Under the push button that turns a small robot on and off lies a base that closes the switch from below, and five are needed a year. From the circuit board's surface as datum, a cover 8 mm square sits on the base at 3.6 mm and may have latching tongues up to 0.5 mm thick on two opposite sides; the button's square foot, 4.6 mm wide, hangs inside the cover at 5.3 mm and travels 2.5 mm down. A spring pushes the button up against the cover with about 2 N, so the base must hold the cover down, and it must also stop a hard push by a finger. It must carry six pins too, which link the contacts to the board and, soldered there, hold the switch. Each is 0.6 x 0.3 mm and reaches 2.6 mm below the datum; they stand in two rows of three along the tongues' sides, 5.4 mm apart about the middle and at 2.5 mm pitch, their broad faces toward those sides.

The base is a block of PA66, 8 x 8 x 3.6 mm, flush with the cover. PA66 insulates, stands brief soldering heat and is tough at small latches; the switch is a moulded catalogue part.

At full travel the foot comes down to 5.3 − 2.5 = 2.8 mm, which is below the base's top. A pocket 4.8 mm square and 0.8 mm deep lets it in with 0.1 mm play on each side, and its floor takes a hard push straight down to the board.

T-shaped recesses, 0.5 mm deep, in two opposite sides hold the cover's tongues. The neck is 3 mm wide and the head 4 mm, so two shoulders of 0.5 mm on each side resist the spring. The head ends at 2.2 mm, which leaves 1.4 mm of material above the shoulders. Behind each recess 1.1 mm of wall remains beside the pocket.

Six slots of 0.56 x 0.3 mm go through the base where the pins stand; in a closed block the switch could be neither connected nor held on the board. They are 0.6 − 0.56 = 0.04 mm narrower than the pins, which are pressed in and so hold the base. Above the pocket's floor they open into the pocket, since only 2.55 − 2.4 = 0.15 mm would part them from it; behind the recesses 3.5 − 2.85 = 0.65 mm of wall stays at the middle slots. The pins now end at the datum, where the slots can't grip them. Their designer is asked to carry them 3.4 mm higher: 3.4 − 2.8 = 0.6 mm then stands above the pocket's floor for the contacts, and ends 3.6 − 3.4 = 0.2 mm below the cover.

The model, in build123d:

```python
"""Switch base."""

from build123d import *

UP = (Align.CENTER, Align.CENTER, Align.MIN)
SWITCH_W = 8
SWITCH_BASE = 3.6
SWITCH_H = 7.3
LATCH_W, LATCH_HEAD, LATCH_T = 3, 4, 0.5
STEM_W = 3.6
SWITCH_TRAVEL = 2.5
SWITCH_PITCH, SWITCH_ROW = 2.5, 5.4
PIN_W, PIN_T, PIN_GRIP = 0.6, 0.3, 0.04  # the pins are pressed in


def switch_latch():
    """The cover's T-shaped latch, seen from the side."""
    with BuildSketch() as latch:
        with Locations((0, SWITCH_BASE)):
            Rectangle(LATCH_W, SWITCH_BASE / 2, align=(Align.CENTER, Align.MAX))
        with Locations((0, 0.4)):
            Rectangle(LATCH_HEAD, SWITCH_BASE / 2, align=(Align.CENTER, Align.MIN))
    return latch.sketch


latch, pocket = switch_latch(), STEM_W + 1.2
with BuildPart() as base:
    Box(SWITCH_W, SWITCH_W, SWITCH_BASE, align=UP)
    for side in (1, -1):
        with BuildSketch(Plane.XZ.offset(side * SWITCH_W / 2)):
            add(latch)
        extrude(amount=-side * LATCH_T, mode=Mode.SUBTRACT)
    with Locations((0, 0, SWITCH_H - 2 - SWITCH_TRAVEL)):
        Box(pocket, pocket, SWITCH_BASE, align=UP, mode=Mode.SUBTRACT)
        with GridLocations(SWITCH_PITCH, (SWITCH_ROW + pocket) / 2, 3, 2):  # opens the pins' slots into the pocket
            Box(PIN_W - PIN_GRIP, (SWITCH_ROW - pocket) / 2, SWITCH_BASE, align=UP, mode=Mode.SUBTRACT)
    with GridLocations(SWITCH_PITCH, SWITCH_ROW, 3, 2):  # slots for the pins
        Box(PIN_W - PIN_GRIP, PIN_T, SWITCH_BASE, align=UP, mode=Mode.SUBTRACT)

result = base.part
```
